A lab does not always cast a full set of gels. The casting box takes a stack of upright glass sandwiches, and this solid piece stands in the stack in place of missing ones, so that no solution is wasted there.

- The stack must come to 80.5 mm, or up to 0.5 less.
- Sandwiches are 7.85, 7.35 or 7.1 mm thick, by spacer. One of these pieces must serve eight of the first, nine of the second or nine of the third.
- Loose sheets are at hand to add 0.5 to 7.5 mm in steps of 0.5.
- Neighbouring glass plates are 180 x 160 and press flat on it.
- The room is 182 wide and 161 high.
- Gel solution, weak detergent, 4 to 45 °C.
- One per box, 500 a year.

The three part loads leave 17.7, 14.35 and 16.6 mm to fill. The sheets can add up to 7.5, so one block serves all three if it is between 9.7 and 14.35 thick. I take 11, near the thin end, to save weight. The sheets then add 6.5, 3 and 5.5 mm, and each stack ends less than 0.5 short.

The outline is that of the plates, 180 x 160, so it supports the glass to its edges and goes in with the same play. It keeps 317 ml of solution out of the stack.

It is cast acrylic, which stands the solution and the detergent. Cast sheet varies in thickness, so the block is faced parallel on the mill; otherwise it would tilt the glass beside it.

The part in FreeCAD (millimetres):

```python
"""Space saver."""

import FreeCAD as App
import Part
from FreeCAD import Vector

PLATE_W = 180
PLATE_H = 160
BLOCK_T = 11

block = Part.makeBox(PLATE_W, PLATE_H, BLOCK_T, Vector(-PLATE_W / 2, -PLATE_H / 2, 0))

result = block
Part.show(result)
```
